This part ties a 350 kg painting robot to the booth floor. All positions are from its centre, with +y to the rear.

- Floor: M20 anchors at x and y ±280.
- Pedestal: a 380 mm foot, held from above by eight M12 screws on a 344 mm circle, 12° either side of each diagonal.
- Oil manifold: four M6 screws at x ±51, y 230 and 282.
- Socket bracket: two M6 screws at (−204, 178) and (−178, 204).
- Earth stud: M6 at (150, 325).
- Drum: its steel foot ring, 684 mm across, is welded on top.

An emergency stop tips the arm with up to 3.7 kN m. Stay within 800 × 800 mm. The underside lies on concrete, so nothing may stand out below. We need 20 a year.

The plate is laser-cut from 25 mm S235, which welds readily to the foot ring; holes and threads are then drilled and tapped. No pattern or fixture is needed for 20 a year.

A 690 mm square leaves 3 mm outside the 684 mm ring. The corners are cut back by 75 mm, and 28 mm of metal still remains outside each anchor hole. Those holes are 22 mm, for some play on the M20 anchors, with the upper rim broken by 0.3 mm.

Tipping across a diagonal puts 3.7 / 0.79 = 4.7 kN on one anchor, which is light work for M20.

The thickness gives the M12 pedestal screws up to two diameters of thread. All threads are tapped right through the plate, so no nut or screw head stands out underneath. At about 91 kg the plate also keeps the machine's centre of mass low.

The part in build123d (millimetres):

```python
"""Base plate."""

import math
from build123d import *

EDGE_BREAK = 0.3
PLATE, PLATE_T, PLATE_CUT = 690, 25, 75
ANCHORS, ANCHOR_D = 560, 22                 # for M20 floor anchors
SOCKET_AT = 135
EARTH_AT = (150, 325)
PEDESTAL_CIRCLE = 344
MANIFOLD_Y = 256
MANIFOLD_SCREWS = (51, 26)
BRACKET_R = 296
X, Y, Z = Vector(1, 0, 0), Vector(0, 1, 0), Vector(0, 0, 1)
UP = (Align.CENTER, Align.CENTER, Align.MIN)
CUT = Mode.SUBTRACT
SIDES = (1, -1)


def polar(r, angle, z=0):
    return Vector(r * math.cos(math.radians(angle)), r * math.sin(math.radians(angle)), z)


def four(a, b):
    return [(i * a, j * b) for i in SIDES for j in SIDES]


def facing(at, way):
    """A place whose z points along way."""
    return Location(Plane(origin=at, z_dir=way))


def closed(runs):
    """A face from runs of (start, middle, end) arcs and single corners, joined by straight lines."""
    with BuildSketch() as face:
        with BuildLine():
            for run, after in zip(runs, runs[1:] + runs[:1]):
                if len(run) == 3:
                    ThreePointArc(*run)
                if (run[-1] - after[0]).length > 1e-4:
                    Line(run[-1], after[0])
        make_face()
    return face.sketch


def outline(*corners):
    """A polygon of corners (u, v) or (u, v, radius)."""
    points, runs = [Vector(*c[:2]) for c in corners], []
    for k, corner in enumerate(corners):
        p = points[k]
        if len(corner) == 2:
            runs.append([p])
            continue
        a, b = (points[k - 1] - p).normalized(), (points[(k + 1) % len(points)] - p).normalized()
        half, r = math.acos(a.dot(b)) / 2, corner[2]
        runs.append([p + a * (r / math.tan(half)), p + (a + b).normalized() * (r / math.sin(half) - r), p + b * (r / math.tan(half))])
    return closed(runs)


def slab(sketch, axis, start, end, mode=Mode.ADD):
    """Extrudes a sketch between two stations: drawn in (y, z) along X, (x, z) along Y, (x, y) along Z."""
    plane, way = {"X": (Plane.YZ, X), "Y": (Plane.XZ, Y), "Z": (Plane.XY, Z)}[axis]
    extrude(Pos(way * start) * plane.location * sketch, amount=end - start, dir=way, mode=mode)


def drill(points, way, d, depth, mode=CUT):
    with Locations(*[facing(p, way) for p in points]):
        Cylinder(d / 2, depth, align=UP, mode=mode)


def cone(points, way, d0, d1, depth, mode=CUT):
    with Locations(*[facing(p, way) for p in points]):
        Cone(d0 / 2, d1 / 2, depth, align=UP, mode=mode)


def tap_through(points, way, d, depth):
    drill(points, way, d, depth)


ANCHOR_HOLES = four(ANCHORS / 2, ANCHORS / 2)
PEDESTAL_SCREWS = [polar(PEDESTAL_CIRCLE / 2, a + b) for a in range(45, 360, 90) for b in (-12, 12)]
MANIFOLD_HOLES = [Vector(x, MANIFOLD_Y + y, 0) for x, y in four(*MANIFOLD_SCREWS)]
IN_SOCKET = Rot(0, 0, SOCKET_AT)
BRACKET_HOLES = [Vector(BRACKET_R - 26, s * 18, 0) for s in SIDES]


def on_z(z, points):
    return [Vector(*tuple(p)[:2], z) for p in points]


def moved(frame, points):
    return [(frame * Pos(p)).position for p in points]


a, b = PLATE / 2, PLATE / 2 - PLATE_CUT
with BuildPart() as plate:
    slab(outline((a, -b), (a, b), (b, a), (-b, a), (-a, b), (-a, -b), (-b, -a), (b, -a)), "Z", 0, PLATE_T)
    drill(on_z(PLATE_T, ANCHOR_HOLES), -Z, ANCHOR_D, PLATE_T)
    cone(on_z(PLATE_T, ANCHOR_HOLES), -Z, ANCHOR_D + 2 * EDGE_BREAK, ANCHOR_D, EDGE_BREAK)
    tap_through(PEDESTAL_SCREWS, Z, 12, PLATE_T)
    tap_through(MANIFOLD_HOLES + moved(IN_SOCKET, BRACKET_HOLES) + on_z(0, [EARTH_AT]), Z, 6, PLATE_T)

result = plate.part
```
